- Bearing of a drone's folding arm, and the plunger of its friction brake. 480 a year.
- Datum: underside of the lower friction plate, z up.
- Above it: friction plate (bore 5.1) to 1.5 mm; the arm's nylon knuckle (bore 5) to 36.1; second friction plate to 37.6; fixed nylon lug (bore 5) to 44.1, where the top plate begins.
- Below it: fixed lug (bore 8) from -0.4 to -6.9; bottom plate (hole 8.1) to -8.4.
- An M3 bolt runs through everything. Disc springs, 8 mm across, sit under the bush and push it up with 560 N; they must stay clear of the bottom plate.
- As the friction plates wear, the bush must be free to rise.
- The arm turns 124 degrees by hand. In flight it bends the pivot with up to 7.4 N m.

The spring force must reach the friction plate, not the lower lug. A 7.94 mm head therefore slides through the lower lug and stands 1 mm below the bottom plate, where the springs press on it. The top end stops 2 mm short of the top plate, which leaves room to rise as the brake wears.

If the pivot took the whole moment, its lugs, which bear 43.5 mm apart, would each see 170 N. At the lower lug this acts about 5.2 mm from the knuckle: 170 x 5.2 / 9.75 mm3 = 91 MPa, small for 7075-T6.

The shank is 4.94 mm across, for 0.06 mm of play, and 42.1 mm long, with a 3.2 mm bore for the bolt. It is turned against a centre because it is slender, and drilled from both ends.

The part in OpenSCAD (millimetres):

```openscad
// Pivot bush. z = 0 is the shoulder that presses the lower friction plate.

$fn = 96;

PLATE_T = 1.5;
BAY_H = 51;                         // between the plates
M3_CLOSE = 3.2;
PLAY = 0.3;                         // here the size of the chamfers
FORK_H = 38;                        // between the lugs
BUSH_D = 5;
BUSH_HEAD_D = 8;
BUSH_PLAY = 0.06;
BUSH_PROUD = 1;
BUSH_SHORT = 2;
BRAKE_T = PLATE_T;
BRAKE_LIFT = 0.4;
KNUCKLE_TOP = FORK_H / 2 - BRAKE_T;
KNUCKLE_BOTTOM = BRAKE_LIFT - KNUCKLE_TOP;
BUSH_SEAT = KNUCKLE_BOTTOM - BRAKE_T;
BUSH_L = BAY_H / 2 - BUSH_SHORT - BUSH_SEAT;
BUSH_HEAD_L = BUSH_SEAT + BAY_H / 2 + PLATE_T + BUSH_PROUD;

module bush() {
    bore_r = M3_CLOSE / 2;
    bush_r = (BUSH_D - BUSH_PLAY) / 2;
    head_r = (BUSH_HEAD_D - BUSH_PLAY) / 2;

    rotate_extrude()
        polygon([
            [bore_r, -BUSH_HEAD_L],
            [head_r - PLAY, -BUSH_HEAD_L],
            [head_r, -BUSH_HEAD_L + PLAY],
            [head_r, -PLAY],
            [head_r - PLAY, 0],
            [bush_r, 0],
            [bush_r, BUSH_L - PLAY],
            [bush_r - PLAY, BUSH_L],
            [bore_r, BUSH_L]
        ]);
}

bush();
```
